- Right half of chest, shoulder and collar of a life-size female figure's dress, seen from close by; no screws visible in front.
- Datum: floor under the body's axis; x forward, y left, z up.
- Left half meets it at y 0. Its pegs, 4 thick and 6 long, stand at (x, z): (76, 1280), (93, 1330), (104, 1380), (86, 1425), (−81, 1484). The halves may differ by 0.3 % in size.
- Steel shoulder bar: front face x 7; M4 screw from behind at y −58, z 1436.
- Back shell: joint starts at x −30, z 1264, leans 15° forward up to the arm flange, and from there runs level across the back at z 1471; two 2.9 tapping screws from behind.
- Belt top: z 1262. Its lip rises inside the dress to 1269, at x 75 in front and y −105 at the side.
- Turning neck: axis x −8; 98 across down to z 1512.5, then 80 across down to z 1504. A felt ring under the step, 90 across, reaches down to z 1509.5.
- Arm flange: 70 across, centre x −8, z 1436, face y −140.
- Hand pressure only. 40 a year.

This is a freely curved shell with fixing points inside, wanted 40 times a year. Powder-printed PA12 needs no mould and grows the bosses with the skin. The wall is 3, then filled and painted.

**Pegs.** Five round holes could jam: 0.3 % of the 257 between the outermost pegs is 0.77, and 4.5 holes take up only 0.5. Only the peg at (86, 1425), beside the chest screw, gets a round hole, 4.5 across. The other four get slots of 4.5 x 6 that point at it. The farthest peg is 177 away and strays 0.53; its slot allows 1 each way. At the nape the slot runs nearly fore and aft, so a bad pair can show a step of 0.5.

**Fixing.** A 14 boss reaches from the chest back to the shoulder bar, stayed by a web, and takes an M4 heat-set insert. Lugs at the rear joint take the tapping screws. The front stays clean.

**Clearances.** The collar's bore is 104 round the neck, and the arm opening 72 round the flange. The collar's floor, its top at z 1508, has a hole of 83 round the neck's 80 foot, and lies 1.5 under the felt.

The model, in build123d:

```python
"""Right bodice."""

import functools
import math
from build123d import *

BELT_Z0 = 1172
BELT_Z1 = 1264
SHOULDER_X = -8
SHOULDER_Z = 1436
ARMHOLE_Y = 140
UPPER_LEAN = 4.5
NECK_X = SHOULDER_X
CAP_Z = 1739
WALL, SEAM, FIT = 3, 0.3, 0.5  # FIT: play of a printed hole
BODICE_ROWS = [(BELT_Z1, -67, 80, 110, 2.3, 2.1), (1300, -73, 85, 119, 2.6, 2.2), (1340, -81, 92, 129, 2.8, 2.4), (1375, -87, 95, 138, 2.9, 2.5), (1410, -91, 92, 149, 2.9, 2.5),
               (1445, -91, 82, 157, 2.8, 2.4), (1475, -88, 69, 159, 2.6, 2.4, 5), (1495, -83, 58, 149, 2.4, 2.4, 11), (1510, -78, 48, 118, 2.2, 2.2, 20), (1520, -74, 42, 86, 2.1, 2, 28), (1528, -70, 36, 60, 2, 2, 33)]
BUST_Y, BUST_Z, BUST_H, BUST_SPREAD = 63, 1366, 28, (92, 76, 86)  # each side swells out of the rows, and fades across, downward and upward
FLANK_Y, FLANK_BLEND = ARMHOLE_Y - 0.5, 16  # chest, back and shoulder roll softly into the armhole's flat
COLLAR_ROWS = [(1489, -91, 100, 104, 2.1, 1.8, 49), (1511, -84, 81, 89, 2.1, 1.8, 43), (1533, -76, 63, 74, 2, 1.9, 36), (1556, -67, 51, 58, 2, 2, 29)]
COLLAR_EDGE = (1430, -82, 88, 75, 2.1, 1.6, 0, 0)  # seen from above
COLLAR_BORE, V_NECK_Z, V_NECK_ANGLE, V_NECK_FALL, COLLAR_CREASE = 104, 1541, 18, 26, 1.5  # the V starts on the neck's axis, and falls toward the front
SEAM_X, SEAM_LEAN, YOKE_Z = -30, 15, 1471  # the back of the dress parts behind the arms and under the yoke
BODICE_PEGS, PEG_D, PEG_L = [(76, 1280), (93, 1330), (104, 1380), (86, 1425), (-81, 1484)], 4, 6  # x and z: they align the halves
LOCATING_PEG, PEG_SLOT_L = BODICE_PEGS[3], 6  # the peg next to the chest screws has a round hole, the others have slots
TAPPING_L = 9.5
TAPPING_PILOT = 2.3
BOSS_D = 14
BOSS_FLOOR = 6
INSERT = {3: (4, 6), 4: (5, 8)}
LUG_W, LUG_L = 14, 16  # a lug for a tapping screw runs out into its shell's wall
BAR_W = 30
FLANGE_D = 70
FLANGE_T = 8
CHEST_SCREW_Y, PILLAR_Y = 58, 79  # the shoulder bar carries the front of the bodice, and on pillars its back
BODICE_LUGS = [(102, 34), (118, 100)]  # across and up the seam: the screws that close it
THROAT_Z = 1508
NECK_FOOT_D = 80
HINGE_X = -55
HINGE_Z = 1298
KNUCKLE_D = 11


def level(z, back, front, half, full_back, full_front, fall, middle, sculpt=None):
    """The closed outline of one row; sculpt moves each of its points."""
    x, reach, points, count = (back + front) / 2, (front - back) / 2, [], 44 if sculpt else 20
    for k in range(count):
        turn = math.pi * (1 + (1 + 2 * k) / count)
        c, s = math.cos(turn), math.sin(turn)
        full = (full_back + full_front) / 2 + c * (full_front - full_back) / 2
        r = (abs(c) ** full + abs(s) ** full) ** (-1 / full)
        points.append(Vector(x + reach * r * c, middle + half * r * s, z - fall / 100 * reach * r * c))
    return Wire([Edge.make_spline([sculpt(point) for point in points] if sculpt else points, periodic=True, parameters=list(range(count + 1)))])


def even(rows, count):
    """Rows at even steps, on curves that pass through the given ones and never overshoot them."""
    rows = [(*row, 0, 0)[:8] for row in rows]
    steps = [math.hypot(b[0] - a[0], max(abs(v - u) for u, v in zip(a[1:4], b[1:4]))) for a, b in zip(rows, rows[1:])]
    rates = [[(v - u) / h for u, v in zip(a, b)] for a, b, h in zip(rows, rows[1:], steps)]
    slopes = [rates[0], *([2 * p * q / (p + q) if p * q > 0 else 0 for p, q in zip(a, b)] for a, b in zip(rates, rates[1:])), rates[-1]]
    out = []
    for i in range(count):
        s, k = i * sum(steps) / (count - 1), 0
        while k < len(steps) - 1 and s > steps[k]:
            s, k = s - steps[k], k + 1
        t, h = s / steps[k], steps[k]
        out.append([(1 + 2 * t) * (1 - t) ** 2 * a + t * (1 - t) ** 2 * h * p + t * t * (3 - 2 * t) * b + t * t * (t - 1) * h * q
                    for a, b, p, q in zip(rows[k], rows[k + 1], slopes[k], slopes[k + 1])])
    return out


def inset(rows, wall):
    """The rows of the room behind a wall, which keeps its thickness where the skin slopes."""
    out = []
    for k, row in enumerate(rows):
        a, b = rows[max(k - 1, 0)], rows[min(k + 1, len(rows) - 1)]
        tilt = (b[6] * (b[2] - b[1]) - a[6] * (a[2] - a[1])) / 200  # how much more the back rises than the middle
        runs = [(b[i] - a[i], b[0] - a[0] + end * tilt, abs(end) * row[6] / 100) for i, end in ((1, 1), (2, -1), (3, 0))]
        back, front, half = (wall * min(math.hypot(out, up) / abs(up + fall * out), 3.5) for out, up, fall in runs)
        out.append([row[0], row[1] + back, row[2] - front, row[3] - half, *row[4:]])
    return out


def body(rows, wall=0, below=0, above=0, at=Plane.XY, sculpt=None):
    """A smooth solid through the rows or, with a wall, the room inside it; its ends run on by below and above, or stop short."""
    rows = inset(even(rows, 2 * len(rows) + 2), wall)
    for end, way, more in ((0, 1, -below), (-1, -1, above)):
        z = rows[end][0] + more
        while way * (z - rows[end + way][0]) > 0:
            del rows[end]
        a, b = rows[end], rows[end + way]
        rows[end] = [u + (v - u) * (z - a[0]) / (b[0] - a[0]) for u, v in zip(a, b)]
    return Solid.make_loft([at * level(*row, sculpt) for row in (even(rows, len(rows)) if below or above else rows)])


def block(x, y, z):
    """A box between two values on each axis."""
    return Solid.make_box(abs(x[1] - x[0]), abs(y[1] - y[0]), abs(z[1] - z[0]), Plane((min(x), min(y), min(z))))


def sin(degrees):
    return math.sin(math.radians(degrees))


def cos(degrees):
    return math.cos(math.radians(degrees))


def seat(point, way):
    """The place of a screw: under its head, z pointing out of the work."""
    return Plane(point, z_dir=way).location


def polar(r, angles):
    return [(r * cos(a), r * sin(a)) for a in angles]


def on(points, z, down=False):
    """Seats at these points of a level face."""
    return [seat((x, y, z), (0, 0, -1 if down else 1)) for x, y in points]


def drill(places, d, depth, above=0):
    """Holes in the part that is being built, from above each place down to depth under it."""
    with Locations(*[place * Pos(0, 0, (above - depth) / 2) for place in places]):
        Cylinder(d / 2, depth + above, mode=Mode.SUBTRACT)


def insert_holes(places, m):
    drill(places, INSERT[m][0], INSERT[m][1] + 2)


HEXAGON_STANDOFF_L = 30  # length
SIDES = (1, -1)
BACK = Vector(-1, 0, 0)
UP = Vector(0, 0, 1)
UPPER_WAY = Vector(-sin(UPPER_LEAN), 0, -cos(UPPER_LEAN))


def armhole_plane(side):
    """On the shoulder flange: z outward, x down the arm."""
    return Plane((SHOULDER_X, side * ARMHOLE_Y, SHOULDER_Z), x_dir=UPPER_WAY, z_dir=(0, side, 0))


CHEST_SEATS = [seat((SHOULDER_X + BAR_W / 2, side * CHEST_SCREW_Y, SHOULDER_Z), BACK) for side in SIDES]
BACK_SEATS = [seat((SHOULDER_X - BAR_W / 2 - HEXAGON_STANDOFF_L - BOSS_FLOOR, side * PILLAR_Y, SHOULDER_Z), BACK) for side in SIDES]
BACK_SEAM = Pos(SEAM_X, 0, BELT_Z1) * Rot(0, SEAM_LEAN, 0)  # z runs up the seam
SEAM_LUGS = [seat((-WALL, side * y, z), BACK) for side in SIDES for y, z in BODICE_LUGS]
SEAM_SEATS = [BACK_SEAM * place for place in SEAM_LUGS]


def lugs(seats, at=Location()):
    """Taken out of a shell's room, they leave a block from each screw of a side seam out into the wall."""
    for x, y, z in (place.position for place in seats):
        add(block((x - 100, x + WALL + LUG_L), (y - math.copysign(LUG_W / 2, y), 2 * y), (z - LUG_W / 2, z + LUG_W / 2)).moved(at), mode=Mode.SUBTRACT)


THROAT = on([(NECK_X, 0)], THROAT_Z)


@functools.cache
def torso(wall=0, below=0, above=0):
    """The bodice's rows with the bust and the armholes' flats or, with a wall, the room inside."""
    def fade(share):
        return max(1 - share**2, 0) ** 2

    def sculpt(point):
        x, y, z = point
        across, down, up = BUST_SPREAD
        swell = fade((z - BUST_Z) / (up if z > BUST_Z else down)) * sum(fade((y - side * BUST_Y) / across) for side in SIDES)
        facing = 1 - fade(max(x, 0) / BODICE_ROWS[0][2])
        near = max(FLANK_BLEND - abs(abs(y) - FLANK_Y + wall), 0)
        return Vector(x + BUST_H * swell * facing, math.copysign(min(abs(y), FLANK_Y - wall) - near**2 / (4 * FLANK_BLEND), y), z)

    return body(BODICE_ROWS, wall, below, above, sculpt=sculpt)


@functools.cache
def bodice_shell():
    with BuildPart() as room:
        add(torso(WALL, 1, -WALL))
        drill(THROAT, COLLAR_BORE + 2 * WALL, WALL, 60)
        drill(BACK_SEATS, BOSS_D, BOSS_FLOOR, 70)
        drill(CHEST_SEATS, BOSS_D, 120)
        for x, y, z in (place.position for place in CHEST_SEATS):  # a web stays each long boss
            add(block((x + BOSS_D, 120), (y - WALL / 2, y + WALL / 2), (z, CAP_Z)), mode=Mode.SUBTRACT)
        add(block((-120, HINGE_X + KNUCKLE_D / 2), (-ARMHOLE_Y, ARMHOLE_Y), (HINGE_Z - KNUCKLE_D / 2, HINGE_Z + KNUCKLE_D / 2)), mode=Mode.SUBTRACT)  # for hinge lugs of the back shell; it is cut off this half with the back
        lugs(SEAM_LUGS, BACK_SEAM)
        drill(PEG_SEATS, BOSS_D, PEG_L + WALL, PEG_L + WALL)
    with BuildPart() as crease:
        add(block((0, 200), (-COLLAR_CREASE / 2, COLLAR_CREASE / 2), (SHOULDER_Z - 50, CAP_Z)))
        add(body(COLLAR_ROWS, COLLAR_CREASE, 1, 1), mode=Mode.SUBTRACT)
    with BuildPart() as collar:
        add(body(COLLAR_ROWS))
        add(crease.part, mode=Mode.SUBTRACT)
        extrude(Face(level(*COLLAR_EDGE)), 2 * COLLAR_BORE, dir=UP, mode=Mode.INTERSECT)
    with BuildPart() as shell:
        add(torso())
        add(collar.part)
        add(room.part, mode=Mode.SUBTRACT)
        drill(THROAT, COLLAR_BORE, 0, 100)
        drill(THROAT, NECK_FOOT_D + 3, 12)
        drill([armhole_plane(side).location for side in SIDES], FLANGE_D + 4 * FIT, FLANGE_T + 2, 1)
    return shell.part


def back_opening(gap):
    """What the rear bodice takes out of the dress: the back, up to the yoke."""
    with BuildPart(mode=Mode.PRIVATE) as opening:
        add(block((-200, 200), (-200, 200), (BELT_Z0, YOKE_Z + gap)))
        split(bisect_by=Plane(BACK_SEAM * Plane.YZ.location), keep=Keep.BOTTOM)
        add(block((SHOULDER_X, 200), (-200, 200), (SHOULDER_Z - BAR_W / 2, CAP_Z)), mode=Mode.SUBTRACT)
    return opening.part


PEG_SEATS = [seat((x, SEAM / 3, z), (0, -1, 0)) for x, z in BODICE_PEGS]
HALF_IN_BED = Rot(0, 6, 0)


def in_bed(piece, turn):
    """The pieces of the bodice are drawn leaning, as they fit the powder bed."""
    with BuildPart() as standing:
        with Locations(turn):
            add(piece)
    return standing.part


@functools.cache
def bodice_half():
    """Chest, flank, shoulder and collar of the left side in one; all its screws come from behind."""
    shell = bodice_shell()
    with BuildPart() as half:
        add(shell)
        add(back_opening(0), mode=Mode.SUBTRACT)
        with BuildSketch(Plane.YZ.offset(NECK_X)):
            with Locations((0, V_NECK_Z)):
                Polygon((0, 0), *polar(2 * COLLAR_BORE, (V_NECK_ANGLE, 180 - V_NECK_ANGLE)), align=None)
        extrude(amount=COLLAR_BORE, dir=(cos(V_NECK_FALL), 0, -sin(V_NECK_FALL)), mode=Mode.SUBTRACT)
        insert_holes(CHEST_SEATS, 4)
        drill(SEAM_SEATS, TAPPING_PILOT, TAPPING_L + 2)
        split(bisect_by=Plane(PEG_SEATS[0]), keep=Keep.BOTTOM)
    return half.part


def mirrored(piece):
    with BuildPart() as other:
        add(piece)
        mirror(about=Plane.XZ, mode=Mode.REPLACE)
    return other.part


half, depth = mirrored(bodice_half()), PEG_L + 1
with BuildPart() as right:
    add(half)
    for (x, z), place in zip(BODICE_PEGS, PEG_SEATS):
        if (x, z) == LOCATING_PEG:
            drill([place], PEG_D + FIT, 0, depth)
        else:  # each slot points at the locating peg, and takes up the halves' unequal shrinkage
            with BuildSketch(Plane(place.position, x_dir=(LOCATING_PEG[0] - x, 0, LOCATING_PEG[1] - z), z_dir=Plane(place).z_dir)) as slot:
                SlotOverall(PEG_SLOT_L, PEG_D + FIT)
            extrude(slot.sketch, depth, mode=Mode.SUBTRACT)

result = in_bed(right.part, HALF_IN_BED)
```
